Each shoulder of a toy robot is hidden by a fixed black cap in two halves, joined on the plane through the shoulder axis. Design the half that receives the other half's pegs.

Datum: shoulder axis; x from the robot's mid-plane, z up.
- Pegs: 2 mm across, 3 mm long, at (x, z) = (45.4, 19.4), (57.6, 16.8) and (46, −19.6).
- The torso's halves close round the cap's root. Their wall, from x 36.9 to 39.1, has a hexagonal opening 16 mm across corners, with a pocket 18.8 mm across corners behind it, back to x 33.3. Both hexagons have a corner at the top. The wall's two faces lean toward the mid-plane by 0.11 mm per mm of height; their x is given at the axis.
- A 10.15 mm hub turns on the axis, through the root.
- The arm's ball has a radius of 16.5 mm about x 48.6 and a flat at x 44.6. A 15.2 mm thick upper arm leaves it downward and outward.
- The arm may turn 62° each way from hanging. A lug on the ball's flat, 9.6 to 14 mm straight above the axis when the arm hangs, 4.8 mm wide and reaching in to x 42.6, must stop there under 91 N.
- 400,000 a year.

The cap must stand still while the arm turns inside it, and must stop the arm. I mould it in black ABS with 1.4 mm walls, open at the joint so that it closes round the finished arm.

A hexagonal neck, 15.8 mm across corners, can't turn in the torso's opening. The flange behind it, 18.6 mm across corners, can't be pulled out. The hub runs through a 10.4 mm bore in the neck.

Inside, the ball has 0.5 mm of room all round. The mouth is 29 mm across, less than the 33 mm ball, so its lip covers the gap. Below it the wall is cut back for the swing of the upper arm.

A rib stands where the lug arrives at 62°. They overlap by 1.5 × 4.4 mm, so 91 N gives 14 MPa.

Three sockets of 2.18 mm take the pegs with room for cement.

The model, in CadQuery:

```python
"""Cap half with sockets.

Drawn from the shoulder axis, lying on its joint at z = 0: u is outward, v up, w away from the joint.
The last step mirrors it, so in the result outward is -x, and y is up (the brief's z).
"""

import math
import cadquery as cq

WALL = 1.4
DRAFT = 1.0  # degrees, on ribs, bosses and steps
LEAN = math.tan(math.radians(1.4))  # draft of the shells' skins
SHUT_OFF = 3.5  # degrees, on the edges of windows where the mould's halves shut on each other
ARM_STOP = 62  # degrees; the arm can be turned by hand so far from hanging, either way
SIDE_SLOPE = 0.11
CAP = ((-23.4, 43.6, 47.4, 3, 0.8), (-21.7, 42.2, 49.4, 7.5, 0.8), (-17.5, 41.6, 51.6, 12.5, 0.85), (-10, 40.7, 55.2, 17.3, 0.88), (0, 39.6, 59.6, 19.6, 0.85), (9, 38.7, 63.4, 19, 0.8),
       (14.5, 38.2, 64.2, 16.8, 0.75), (19, 38.4, 61.4, 12.8, 0.7), (22, 41, 56.8, 7.8, 0.65), (23.5, 44.2, 51.6, 2.8, 0.62))
CAP_PAD = [(42.6, 29), [(42.8, 18), (44, 9.8), (47.2, 4.6), (51.6, 3.2), (55.8, 5.6), (59.4, 11.4), (61.2, 18)], (61.6, 29)]
CAP_RIM = [(46.2, -27), (53, -27), (70, 11), (63.6, 13.4), (58.8, 2.6), (52.4, -10.6)]
CAP_RIM_TOP = [(-22.6, -3), (-22, 4.2), (-20.8, 6.7), (-19, 8.9), (-16, 11.7), (-13, 13.7), (-10, 15), (-5, 15.4), (3.5, 14.2), (6.9, 12.6), (10, 9.9), (12.2, 6.8), (13, -3)]  # (v, w): a ledge in place of a knife edge
CAP_MOUTH = (-24, 14.5)  # tilt and radius of the opening for the arm
CAP_PEGS = [(45.4, 19.4), (57.6, 16.8), (46, -19.6)]  # they locate its two halves, which are cemented round the arm
CAP_NECK, CAP_FLANGE = 7.9, (34.3, 36.75, 9.3)  # hexagons; the flange lies inside the torso: from, to, radius
BALL, BALL_R, BALL_FLAT = (48.6, 0), 16.5, 44.6
JOURNAL_BORE = 10.4
LUG = (9.6, 14)
LUG_HALF = 2.4


def turned(point, angle):
    c, s = math.cos(math.radians(angle)), math.sin(math.radians(angle))
    return (point[0] * c - point[1] * s, point[0] * s + point[1] * c)


def between(a, b, t):
    return tuple(p + (q - p) * t for p, q in zip(a, b))


def eased(rows, grow=0.0):
    """Rows at even steps on curves that never overshoot the given ones, moved out by grow (in, if it is negative)."""
    steps = [math.hypot(b[0] - a[0], max(abs(q - p) for p, q in zip(a[1:4], b[1:4]))) for a, b in zip(rows, rows[1:])]
    rates = [[(q - p) / h for p, q in zip(a, b)] for a, b, h in zip(rows, rows[1:], steps)]
    slopes = [rates[0], *([2 * p * q / (p + q) if p * q > 0 else 0 for p, q in zip(a, b)] for a, b in zip(rates, rates[1:])), rates[-1]]
    starts, count, out = [sum(steps[:k]) for k in range(len(rows))], 2 * len(rows) - 1, []

    def at(s):
        k = min(sum(s >= x for x in starts[1:]), len(steps) - 1)
        t, h = (s - starts[k]) / steps[k], steps[k]
        return [(1 + 2 * t) * (1 - t) ** 2 * a + t * (1 - t) ** 2 * h * p + t * t * (3 - 2 * t) * b + t * t * (t - 1) * h * q for a, b, p, q in zip(rows[k], rows[k + 1], slopes[k], slopes[k + 1])]

    for i in range(count):
        s = starts[-1] * i / (count - 1)
        row, before, after = at(s), at(max(s - 2, 0)), at(min(s + 2, starts[-1]))
        tilts = [math.atan2(way * (after[j] - before[j]), after[0] - before[0]) for j, way in ((1, -1), (2, 1), (3, 1))]
        rise = -sum(math.sin(t) ** 3 for t in tilts) / (sum(math.sin(t) ** 2 for t in tilts) + 0.05)
        end = (2 * i / (count - 1) - 1) ** 5
        rise += abs(end) * (math.copysign(1, end) - rise)
        wider = [grow * (1 + rise * math.sin(t)) / math.cos(t) for t in tilts]
        out.append((row[0] + grow * rise, row[1] - wider[0], row[2] + wider[1], row[3] + wider[2], row[4]))
    return out


def arch(u0, u1, depth, full, foot=0.0, lean=LEAN):
    """Poles of the curve over a row, from u1 to u0."""
    mid, half, knee = (u0 + u1) / 2, (u1 - u0) / 2, foot + full * (depth - foot)
    side = [(half, foot), (half - lean * (knee - foot), knee), (full * (half - lean * (knee - foot)), depth)]
    return [(mid + u, w) for u, w in side] + [(mid - u, w) for u, w in side[::-1]]


def bulge(rows, grow=0.0, past=1.0):
    """Half a sculpted body, lofted through its rows. It starts a little past the parting and leans in everywhere, its ends too."""
    rows, wires = eased(rows, grow), []
    for i, (v, u0, u1, depth, full) in enumerate(rows):
        tip = LEAN * (1 - 2 * i / (len(rows) - 1))
        a, b, c, d, e, f = [cq.Vector(u, v + tip * w, w) for u, w in arch(u0, u1, depth, full, -past)]
        # the curve touches the middle of its top
        curve = cq.Edge.makeSpline([a, (c + d) * 0.5, f], tangents=[(b - a) * 3, (d - c) * 1.5, (f - e) * 3], parameters=[0, 1, 2], scale=False)
        wires.append(cq.Wire.assembleEdges([curve, cq.Edge.makeLine(f, a)]))
    return cq.Workplane(obj=cq.Solid.makeLoft(wires))


def height(rows, u, v, grow=0.0):
    """How high the skin stands over the point (u, v); 0 outside it."""
    rows = eased(rows, grow)
    for a, b in zip(rows, rows[1:]):
        if a[0] <= v <= b[0]:
            _, u0, u1, depth, full = between(a, b, (v - a[0]) / (b[0] - a[0]))
            poles = arch(u0, u1, depth, full)[:3] + [((u0 + u1) / 2, depth)]
            for t in (k / 100 for k in range(101)):
                x, w = (sum(math.comb(3, j) * t**j * (1 - t) ** (3 - j) * p[n] for j, p in enumerate(poles)) for n in (0, 1))
                if x - poles[3][0] <= abs(u - poles[3][0]) + 1e-9:
                    return w
    return 0


def points_of(outline):
    return [p for stroke in outline for p in (stroke if isinstance(stroke, list) else [stroke])]


def inset(points, by):
    """The corners of an outline, moved inward; by is one size, or one for each corner."""
    ring = [cq.Vector(*p) for p in points]
    way = math.copysign(1, sum(a.cross(b).z for a, b in zip(ring, ring[1:] + ring[:1])))
    inward = [cq.Vector(0, 0, way).cross(b - a).normalized() for a, b in zip(ring, ring[1:] + ring[:1])]
    moved = [p + (m + n) * (d / (1 + m.dot(n))) for p, m, n, d in zip(ring, inward[-1:] + inward, inward, by if isinstance(by, list) else [by] * len(ring))]
    return [(p.x, p.y) for p in moved]


def wire(outline, points):
    """The outline's lines and curves, drawn through these points."""
    points, edges, k = [cq.Vector(*p) for p in points], [], 0
    for stroke in outline:
        n = len(stroke) if isinstance(stroke, list) else 1
        if n > 1:
            edges.append(cq.Edge.makeSpline(points[k : k + n], parameters=list(range(n))))
        k += n
        edges.append(cq.Edge.makeLine(points[k - 1], points[k % len(points)]))
    return cq.Wire.assembleEdges(edges)


def post(at, w0, w1, d, draft):
    """A round of diameter d at w0, drawn out to w1. It narrows on the way, or widens if the draft is negative."""
    place, length = cq.Plane((*at, w0), (0.6, 0.8, 0), (0, 0, w1 - w0)), abs(w1 - w0)
    return cq.Solid.makeCone(d / 2, d / 2 - length * math.tan(math.radians(draft)), length).moved(place.location)


def plate(rows, outline, rise, bevel):
    """A raised plate with a bevelled edge that follows the skin. Its face stands rise above the skin."""
    base = points_of(outline)
    low = [max(height(rows, *p) - 0.7, -2.5) if height(rows, *p) else -2.5 for p in base]
    high = [max(height(rows, *p, rise), w + 0.7) + 0.7 for p, w in zip(inset(base, bevel), low)]
    taper, roof = math.tan(math.radians(DRAFT)), max(r[3] for r in rows) + rise + 3
    rings = [([-(w + 5) * taper for w in low], [-5] * len(base)), (0, low), ([bevel + (b - a) * taper for a, b in zip(low, high)], high), ([bevel + (roof - a) * taper for a in low], [roof] * len(base))]
    cutter = cq.Solid.makeLoft([wire(outline, [(*p, w) for p, w in zip(inset(base, by), ws)]) for by, ws in rings], True)
    return bulge(rows, rise, 0.9 - 0.2 * rise).intersect(cutter)


def lathe(outline, origin=(0, 0), way=(1, 0)):
    """An outline of (along, radius), turned about an axis. Its ends are closed to the axis."""
    plane = cq.Plane((*origin, 0), (*way, 0), (-way[1], way[0], 0))
    return cq.Workplane(plane).polyline([(outline[0][0], 0), *outline, (outline[-1][0], 0)]).close().revolve(360, (0, 0), (1, 0))


def beyond(u, way):
    """A block for all that lies on one side of a plane through (u, 0, 0)."""
    return cq.Workplane(cq.Plane((u, 0, 0), normal=way)).box(200, 200, 200, centered=(True, True, False))


def cap_skin():
    rim_top = cq.Workplane("YZ", origin=(40, 0, 0)).polyline(CAP_RIM_TOP).close().extrude(35)
    return bulge(CAP).union(plate(CAP, CAP_RIM, 0.5, 0.4).intersect(rim_top)).union(plate(CAP, CAP_PAD, 1.7, 1.3))


def ball(inward=0.0):
    plane = cq.Plane((*BALL, 0), (0, 0, -1), (0.8, 0.6, 0)).rotated((0, 20, 0))
    return cq.Workplane(plane).sphere(BALL_R - inward).intersect(beyond(BALL_FLAT + inward, (1, 0, -LEAN)))


def hexagon(r, u0, u1):
    return cq.Workplane("YZ", origin=(u0, 0, 0)).polygon(6, 2 * r).extrude(u1 - u0)


def cap_neck():
    """The torso's halves close round it, and the shoulder hub turns in it."""
    near, far, r = CAP_FLANGE
    flange = hexagon(r, 32, 39).intersect(beyond(far, (-1, -SIDE_SLOPE, -0.045)))
    neck = hexagon(CAP_NECK, 32, 44).union(flange)
    return neck.intersect(beyond(near, (1, 0, -0.012))).intersect(beyond(CAP[4][1] + 1, (-1, -SIDE_SLOPE, 0)))


def cap_room(wall=WALL):
    return bulge(CAP[1:], -wall, 2)


def cap_openings():
    """Room for the arm's ball with a blunt lip round it, for the swing of the upper arm below it, and for the hub."""
    window = cq.Workplane(origin=(58, -13.3, -3)).rect(16, 33.4).extrude(33, taper=SHUT_OFF)
    swing = lathe([(52, 14), (54.4, 15), (60, 24), (64, 24)]).intersect(window)
    mouth = lathe([(8, CAP_MOUTH[1]), (18, CAP_MOUTH[1] + 0.4)], BALL, turned((1, 0), CAP_MOUTH[0]))
    return [ball(-0.5), mouth, swing, lathe([(30, JOURNAL_BORE / 2), (44, JOURNAL_BORE / 2)])]


def cap_stop():
    """The arm's lug meets this rib, so that a forced arm loads the cap and not the drive that swings it."""
    (v0, w0), (v1, w1) = (turned((r, LUG_HALF), ARM_STOP) for r in (LUG[0] - 0.4, LUG[1] + 0.4))
    return cq.Workplane("YZ", origin=(38, 0, 0)).polyline([(v0 - 1.4, w0), (v0, w0), (v1, w1), (v1 + 0.15, 23), (v0 - 1.6, 23)]).close().extrude(7.5)


room = cap_room().cut(cap_stop())
for at in CAP_PEGS:
    room = room.cut(post(at, -4, 30, 3.9, -0.6))

cap = cap_skin().union(cap_neck()).cut(room)
for opening in cap_openings():
    cap = cap.cut(opening)
cap = cap.intersect(beyond(0, (0, 0, 1)))
for at in CAP_PEGS:
    cap = cap.cut(post(at, -1, 4.5, 2.18, 0.6))

result = cap.mirror("YZ")
```
